This cap closes the encoder at the back of a servo motor against dust and water jets (IP65). It stands on a flat face, 60 mm square with corners relieved to 19.5 mm from the centre planes, over a 1 mm rubber gasket that should be squeezed to 0.8. Four M2.5 x 22 screws go into that face at radius 30, at 60° and every 90°, and need 5 mm of thread. Angles run anticlockwise from the right, seen from behind. Four notches, 3.3 mm deep and open to the outside, hold the heads of the motor's tie screws at radius 31.5, at 31.5° and every 90°; they reach 3.2 mm inward from the screws' axes, and the gasket must seal inside them. Under the cap are a ring 48 mm across, a board of 47 mm, leads out to radius 26.3 at the top, and a plug reaching 18.3 mm from the face. On top, 9.2 mm left of centre seen from behind and 12.1 mm from the face, sits a socket with a base of 18.4 x 14.4 mm, 1 mm thick, on foam squeezed from 1.2 to 0.8 mm. Its two M1.6 x 4 screws are at (6.4, −4.2) and (−6.4, 4.2) from its centre, counted to the left and away from the face. Its lead's plug, 7.5 x 4.2 mm, must pass inward. 100,000 a year; the die may have one slide.

A380, die-cast, gives a stiff lid that presses evenly on its gasket. The walls are about 2 mm, with 1° of draft. The four corners over the tie screws are solid, 8 mm thick, and pores must be expected in them; only one M1.6 hole opens their cast skin. The cap ends 22.5 mm from the motor's face, which leaves 2.2 mm over the plug.

Collars 5.6 mm across stand 0.8 mm out of the mouth round the screw holes. They land metal on metal, so the screws can't crush the rubber, and they earth the cap. Cap and motor are painted black, so the collars' ends and the spots they stand on must be kept bare. The corners over the screws are stepped down 5.5 mm, which sinks the heads and brings the 22 mm screws to their thread. The inside follows the ring closely and opens toward each side, where the leads climb.

A 19 x 15 mm pedestal rises 2 mm above the top to give the socket a flat seat. One slide forms both pedestal and window. The window is 12.6 x 3.4 mm, widened to 8.8 x 5.2 in the middle, so the plug passes while the seat stays broad. The M1.6 threads are blind, so water can't follow them.

CAD program (FreeCAD, mm):

```python
"""Encoder cover.

Z runs to the rear and Y is up. z = 0 is the cover's mouth, 0.8 behind the motor's face, on which the collars stand.
A size whose name ends in _AT is a depth behind the motor's front flange; the face lies at GASKET_AT.
"""

import math
import FreeCAD as App
import Part
from FreeCAD import Vector

SIDE = 60
HALF = SIDE / 2
RELIEF, RELIEF_R, EDGE_R = 19.5, 6, 1.2  # corner reliefs for the mounting screws and their key
GASKET_AT = 57.5
END_AT = 80
TIE_R = 31.5
TIE_ANGLE = 31.5
DRAFT_OUT = 1.5
DRAFT_COVER = 1
TAP_DRILL = {1.6: 1.25, 2: 1.6, 2.5: 2.05, 3: 2.5, 5: 4.2}
NOTCH_R = 3.2
GASKET_GAP = 0.8
COVER_STOP = 5.6
COVER_AT = GASKET_AT + GASKET_GAP
COVER_L, COVER_EDGE_R, COVER_ROUND = END_AT - COVER_AT, 2, 0.8
STEP_AT, STEP_SIDE, STEP_IN, STEP_R = 74.5, 10.7, 22.6, 3  # steps for the cover's screws
COVER_SCREW_R, COVER_SCREW_ANGLE, COVER_HOLE, COVER_WALL = 30, 60, 2.9, 2
SOCKET_X, SOCKET_AT = 9.2, 69.6
PEDESTAL_L, PEDESTAL_W, PEDESTAL_R, PEDESTAL_TOP = 19, 15, 2.2, 32
WINDOW_L = 12.6
WINDOW_W = 3.4
PASS_L = 8.8
PASS_W = 5.2
SOCKET_SCREW = (6.4, -4.2)
SOCKET_THREAD, SOCKET_DRILL = 2.8, 3.5
Z_AXIS = Vector(0, 0, 1)


def tan(angle):
    return math.tan(math.radians(angle))


def polar(r, angle):
    return r * math.cos(math.radians(angle)), r * math.sin(math.radians(angle))


def repeated(corners, count=4):
    """Corners (x, y, radius), repeated round the axis."""
    turned = []
    for k in range(count):
        turn = App.Rotation(Z_AXIS, 360 / count * k)
        for x, y, r in corners:
            p = turn.multVec(Vector(x, y, 0))
            turned.append((p.x, p.y, r))
    return turned


def directions(corners, k):
    """The unit vectors along which the outline comes to corner k and leaves it."""
    before, here, after = [Vector(*corners[i % len(corners)][:2], 0) for i in (k - 1, k, k + 1)]
    return (here - before).normalize(), (after - here).normalize()


def outline(corners, z):
    """A closed wire at height z through corners (x, y) or (x, y, radius)."""
    bends = []
    for k, (x, y, *radius) in enumerate(corners):
        here, r = Vector(x, y, z), radius[0] if radius else 0
        come, go = directions(corners, k)
        half = come.getAngle(go) / 2
        setback = r * math.tan(half)
        middle = here + (go - come).normalize() * (r / math.cos(half) - r)
        bends.append((here - come * setback, middle, here + go * setback, r))
    edges = []
    for k, (start, middle, end, r) in enumerate(bends):
        if r:
            edges.append(Part.Arc(start, middle, end).toShape())
        edges.append(Part.LineSegment(end, bends[(k + 1) % len(bends)][0]).toShape())
    return Part.Wire(edges)


def drafted(corners, start, end, draft):
    """A prism on corners that run anticlockwise, from z = start to z = end, whose walls lean in by the draft."""
    inset, smaller = abs(end - start) * tan(draft), []
    for k, (x, y, *radius) in enumerate(corners):
        come, go = directions(corners, k)
        moved = Vector(x, y, 0) + Z_AXIS.cross(come + go) * (inset / (1 + come.dot(go)))
        smaller.append((moved.x, moved.y, radius[0] - inset * math.copysign(1, come.cross(go).z) if any(radius) else 0))
    return Part.makeLoft([outline(corners, start), outline(smaller, end)], True, True)


def top_edges(shape):
    return max(shape.Faces, key=lambda f: f.CenterOfMass.z).Edges


def body_corners(edge=EDGE_R):
    """The square with relieved corners that all sections of the body share."""
    return repeated([(HALF, RELIEF, edge), (RELIEF, RELIEF, RELIEF_R), (RELIEF, HALF, edge)])


def tapped(d, thread, drill):
    """A blind tapped hole from z = 0 downward, with the tap drill's end under it."""
    core = TAP_DRILL[d] / 2
    tip = core * tan(20)
    hole = Part.makeCylinder(d / 2, thread, Vector(0, 0, -thread))
    drilled = Part.makeCylinder(core, drill - tip, Vector(0, 0, tip - drill))
    end = Part.makeCone(0, core, tip, Vector(0, 0, -drill))
    return hole.fuse([drilled, end]).removeSplitter()


def cover_room_corners():
    """The cover's inside at its mouth: round the ring, out into each side, and clear of the cover's four screws and the motor's four tie screws."""
    side, notch = HALF - COVER_WALL - 0.2, polar(TIE_R, TIE_ANGLE)[1] - NOTCH_R - COVER_WALL
    column, flank = STEP_IN - COVER_WALL + 0.2, STEP_SIDE - COVER_WALL + 0.2
    return repeated([(side, -flank, 1.5), (side, notch, 1.5), (column + 1, notch, 3), (column - 3.5, column - 2, 4), (column - 5, column, 2), (flank, column, 5)])


def cover_room():
    room = drafted(cover_room_corners(), 0, COVER_L - COVER_WALL, DRAFT_COVER)
    return room.makeFillet(COVER_ROUND, top_edges(room))


def pedestal_plane(height=PEDESTAL_TOP):
    """The placement with x to -X, y to +Z and z to +Y."""
    return App.Placement(Vector(-SOCKET_X, height, SOCKET_AT - COVER_AT), App.Rotation(Vector(0, 1, 1), 180))


def socket_screws():
    return [SOCKET_SCREW, (-SOCKET_SCREW[0], -SOCKET_SCREW[1])]


def window_outline():
    x, y, px, py = WINDOW_L / 2, WINDOW_W / 2, PASS_L / 2, PASS_W / 2
    half = [(x, -y, 1.2), (x, y, 1.2), (px + 0.4, y, 0.4), (px - 0.4, py, 0.8), (0.4 - px, py, 0.8), (-px - 0.4, y, 0.4)]
    return repeated(half, 2)


def cover_window():
    window = drafted(window_outline(), 0, STEP_SIDE + 5 - PEDESTAL_TOP, DRAFT_COVER)
    window.Placement = pedestal_plane()
    return window


def cover_body():
    """The cover's outside, with its cored holes."""
    step = STEP_AT - COVER_AT
    foot = step - COVER_EDGE_R
    cover = drafted(body_corners(COVER_EDGE_R), 0, COVER_L, DRAFT_COVER)
    corners = [(STEP_SIDE, STEP_IN, STEP_R), (RELIEF + 4, STEP_IN), (RELIEF + 4, HALF + 1), (STEP_SIDE, HALF + 1)]
    recess = drafted(corners, foot, COVER_L + 1, -DRAFT_COVER)
    cover = cover.cut([recess.rotated(Vector(), Z_AXIS, 90 * k) for k in range(4)]).removeSplitter()

    rising = []
    for e in cover.Edges:
        heights = [v.Z for v in e.Vertexes]
        if abs(min(heights) - foot) < 0.01 and max(heights) - foot > 1:
            rising.append(e)
    cover = cover.makeFillet(COVER_EDGE_R - 0.5, [e for e in rising if math.hypot(e.CenterOfMass.x, e.CenterOfMass.y) > STEP_IN + 6])
    cover = cover.makeFillet(COVER_ROUND, top_edges(cover))

    seats = drafted(body_corners(COVER_EDGE_R), 0, step, DRAFT_COVER)
    seats = seats.makeFillet(EDGE_R, top_edges(seats))
    cover = cover.fuse(seats).removeSplitter()

    x, y = (PEDESTAL_L + 0.2) / 2, (PEDESTAL_W + 0.2) / 2
    corners = [(x, -y, PEDESTAL_R), (x, y, PEDESTAL_R), (-x, y, PEDESTAL_R), (-x, -y, PEDESTAL_R)]
    pedestal = drafted(corners, 0, PEDESTAL_TOP - HALF + 2.5, DRAFT_OUT)
    pedestal.Placement = pedestal_plane(HALF - 2.5)
    cover = cover.fuse(pedestal).removeSplitter()

    screws = [Vector(*polar(COVER_SCREW_R, COVER_SCREW_ANGLE + 90 * k), -GASKET_GAP) for k in range(4)]
    collars = [Part.makeCone(COVER_STOP / 2 - 0.05, COVER_STOP / 2, GASKET_GAP, p) for p in screws]
    holes = [Part.makeCone(COVER_HOLE / 2 + 0.35, COVER_HOLE / 2, step + GASKET_GAP, p) for p in screws]
    return cover.fuse(collars).removeSplitter().cut(holes).removeSplitter()


def cover_casting():
    return cover_body().cut(cover_room()).removeSplitter().cut(cover_window()).removeSplitter()


cover = cover_casting()
for x, y in socket_screws():
    hole = tapped(1.6, SOCKET_THREAD, SOCKET_DRILL)
    hole.Placement = pedestal_plane() * App.Placement(Vector(x, y, 0), App.Rotation())
    cover = cover.cut(hole)

result = cover.removeSplitter()
Part.show(result)
```
